At the end of a drone's tail boom, a tube of 75 mm with a 1 mm wall, one piece must close the tube and carry two fins with the servos of their control surfaces. From the boom's end and axis, the fin planes rise 29° to each side from a line 11 mm above the axis; in each plane the hinge line starts 131 mm aft, swept back 13°, and the fin's root begins 44 mm out, with two 6 mm rods parallel to the hinge at 72 and 40 mm ahead of it and a 12 x 8 mm tongue at 56. The root's section runs from 14 to 188 mm aft and is 20 mm thick. Along the hinge line from its start, the rods end at 0.5 and 6.5 mm and the tongue at 18 mm, and the control surface begins at 43.5 mm. Each servo, 23 x 12 x 27 mm, turns its surface directly on the hinge line with up to 0.9 N m and must remain replaceable; 40 are needed a year, for outdoor use.

Angled sockets, servo pockets and a streamlined shell in one piece would need a mould with many slides. Sintered PA12 makes them without tools, which suits forty a year.

A spigot of 72.7 mm enters the boom's 73 mm bore by 25 mm for bonding. Behind it the shell keeps the boom's diameter past the fins' front, then tapers and sweeps up to a small end. Its wall is 1.3 mm. Around each fin's rods and servo I leave a core 16 mm thick, because the fin's bending enters there. The rods sit in 6.2 mm holes and the tongue in a slot with 0.2 mm of play at each face.

Root fairings meet the fins with a 0.3 mm seam. The servos go in from the output side and are screwed into pilot holes. Holes from below let a driver reach the screw in each servo's arm and the screw that holds each fin.

CAD program (CadQuery, mm):

```python
"""Tail cone. x runs aft and z up; the boom's end lies at x = 815, its axis at y = 0, z = 291."""

import math
import cadquery as cq

SEAM = 0.3  # gap between root fairing and fin
MINI = (23, 12, 27)
MINI_AX = 6
MINI_DOWN = 19
MINI_HOLES = (8.5, -19.5)
ARM_Z = 11
ARM_L = 18
BOOM_D, BOOM_WALL, BOOM_Z, BOOM_X = 75, 1, 291, (248, 815)
CONE = [(815, 37.5, 253.5, 328.5), (880, 37.5, 253.5, 328.5), (945, 37, 253.5, 328.5), (995, 34, 258, 328), (1030, 28, 270, 327),
        (1055, 19, 284, 322), (1069, 10, 294, 313), (1074, 3, 301, 307)]
CONE_WALL, CONE_SPIGOT = 1.3, 25
FIN_Z = 302
DIHEDRAL = 29
FIN = [(44, 829, 1003, 10), (422, 964, 1069, 5.6)]  # along the span, leading edge, trailing edge, half thickness
RUDDER_X, RUDDER_SWEEP, RUDDER = 946, 13, (43.5, 382)  # hinge line, and the ends along it
RUDDER_SERVO = RUDDER[0] + 0.5 - ARM_Z
FIN_RODS, FIN_ROD_D, FIN_TONGUE = [(-72, 0, 170), (-40, 6, 340)], 6, -56  # ahead of the hinge, from, to
X, Y, Z = cq.Vector(1, 0, 0), cq.Vector(0, 1, 0), cq.Vector(0, 0, 1)


def box(x0, x1, y0, y1, z0, z1):
    return cq.Solid.makeBox(x1 - x0, y1 - y0, z1 - z0, cq.Vector(x0, y0, z0))


def rod(at, way, d, length):
    return cq.Solid.makeCylinder(d / 2, length, cq.Vector(*at), way)


def through(rows, x):
    """The row at x, on curves that pass through the given rows and never overshoot them."""
    rates = [[(v - u) / (b[0] - a[0]) for u, v in zip(a, b)] for a, b in zip(rows, rows[1:])]
    slopes = [rates[0], *([2 * p * q / (p + q) if p * q > 0 else 0 for p, q in zip(a, b)] for a, b in zip(rates, rates[1:])), rates[-1]]
    k = min(max(sum(r[0] <= x for r in rows) - 1, 0), len(rows) - 2)
    h = rows[k + 1][0] - rows[k][0]
    t = (x - rows[k][0]) / h
    return [(1 + 2 * t) * (1 - t) ** 2 * a + t * (1 - t) ** 2 * h * p + t * t * (3 - 2 * t) * b + t * t * (t - 1) * h * q
            for a, b, p, q in zip(rows[k], rows[k + 1], slopes[k], slopes[k + 1])]


def loop(points):
    edge = cq.Edge.makeSpline([cq.Vector(*p) for p in points], periodic=True, parameters=list(range(len(points) + 1)))
    return cq.Wire.assembleEdges([edge])


def thickness(t):
    """A NACA four-figure section: the share of its greatest thickness at t of the chord."""
    return 2.969 * math.sqrt(t) - 1.26 * t - 3.516 * t ** 2 + 2.843 * t ** 3 - 1.036 * t ** 4


def flank(chord, high, edge=0.4, count=10):
    """One side of an aerofoil as (along, across), from the nose to the trailing edge."""
    shares = [(k / count) ** 2 for k in range(count + 1)]
    return [(chord * t, high * thickness(t) + edge * t) for t in shares]


def cone_section(row, inset=0):
    x, half, low, top = row
    return loop([(x, (half - inset) * math.sin(k * math.pi / 8), (low + top) / 2 - ((top - low) / 2 - inset) * math.cos(k * math.pi / 8)) for k in range(16)])


def cone_body(inset=0):
    start, length = CONE[0][0], CONE[-1][0] - CONE[0][0]
    stations = [start + length * math.sin(1.46 * k / 34) / math.sin(1.46) for k in range(28 if inset else 35)]
    return cq.Solid.makeLoft([cone_section(through(CONE, x), inset) for x in stations])


dihedral = math.radians(DIHEDRAL)
FIN_PLANE = cq.Location(cq.Plane((0, 0, FIN_Z), (1, 0, 0), (0, math.cos(dihedral), math.sin(dihedral))))
FIN_HINGE = cq.Location((RUDDER_X, 0, 0), (0, 1, 0), RUDDER_SWEEP)
HINGE = FIN_PLANE * FIN_HINGE
TO_LEFT_FIN = cq.Location((0, 0, FIN_Z), (1, 0, 0), 180 - 2 * DIHEDRAL) * cq.Location((0, 0, -FIN_Z))


def fin_section(row):
    """A closed section with a blunt trailing edge."""
    span, nose, tail, half = row
    side = flank(tail - nose, half)
    points = [cq.Vector(nose + a, b, span) for a, b in side[::-1]] + [cq.Vector(nose + a, -b, span) for a, b in side[1:]]
    return cq.Wire.assembleEdges([cq.Edge.makeSpline(points, parameters=list(range(len(points)))),
                                  cq.Edge.makeLine(points[-1], points[0])])


def servo_pocket(depth):
    """Room for a mini servo that is put in from its output's side, with pilots for its two screws."""
    return [box(MINI_AX - MINI[0] - 0.3, MINI_AX + 0.3, -MINI[1] / 2 - 0.3, MINI[1] / 2 + 0.3, -MINI_DOWN - 1, depth),
            box(MINI_HOLES[1] - 3, MINI_HOLES[0] + 3, -4.3, 4.3, 0, depth),
            *(rod((x, 0, 0), -Z, 1.7, 6) for x in MINI_HOLES)]


TAIL_SERVO = HINGE * cq.Location((0, 0, RUDDER_SERVO))
FIN_SCREW = HINGE * cq.Location(cq.Plane((FIN_TONGUE, 7, 24), X, Y))  # from below, through the root fairing into the fin's tongue
FIN_SCREWS = [FIN_SCREW, TO_LEFT_FIN * HINGE * cq.Location(cq.Plane((FIN_TONGUE, -7, 24), X, -Y))]

root = FIN[0][0] - SEAM
fairing = cq.Solid.makeLoft([fin_section((20, 822, 1008, 14)), fin_section((root, FIN[0][1] - 3, FIN[0][2] + 4, FIN[0][3] + 2.5))], True)
fairing = cq.Workplane(obj=fairing.moved(FIN_PLANE)).cut(box(-10, 100, -30, 30, RUDDER[0] - 2, 100).moved(HINGE))

core = box(FIN_RODS[0][0] - 7, 14, -8, 8, -2, 60).moved(HINGE)  # carries rods and servos
room = (
    cq.Workplane(obj=cone_body(CONE_WALL))
    .intersect(cq.Workplane(obj=box(BOOM_X[1] + 4, 1100, -50, 50, 200, 400)))
    .cut(core)
    .cut(core.moved(TO_LEFT_FIN))
)

cone = (
    cq.Workplane(obj=cone_body())
    .union(rod((BOOM_X[1] - CONE_SPIGOT, 0, BOOM_Z), X, BOOM_D - 2 * BOOM_WALL - 0.3, CONE_SPIGOT + 3))
    .union(fairing)
    .union(cq.Workplane(obj=fairing.val().moved(TO_LEFT_FIN)))
    .cut(room)
    .cut(rod((BOOM_X[1] - CONE_SPIGOT, 0, BOOM_Z), X, BOOM_D - 5.5, CONE_SPIGOT + 6))
)

for turn, screw in zip((cq.Location(), TO_LEFT_FIN), FIN_SCREWS):
    at_servo = [
        *servo_pocket(20),
        box(-16, -8, -10, 10, -MINI_DOWN - 1, -MINI_DOWN + 6),  # the lead's way
    ]
    at_hinge = [
        rod((ARM_L, 0, RUDDER[0]), -Z, 5, 100),  # a driver reaches the screw in the servo's arm from below
        *(rod((x, 0, start), Z, FIN_ROD_D + 0.2, 60) for x, start, _ in FIN_RODS),
        box(FIN_TONGUE - 6.2, FIN_TONGUE + 6.2, -4.2, 4.2, 17, 60),
    ]
    at_screw = [rod((0, 0, -4), Z, 3.2, 5), rod((0, 0, 0), Z, 6.2, 30)]
    for place, tools in ((turn * TAIL_SERVO, at_servo), (turn * HINGE, at_hinge), (screw, at_screw)):
        for tool in tools:
            cone = cone.cut(tool.moved(place))

result = cone
```
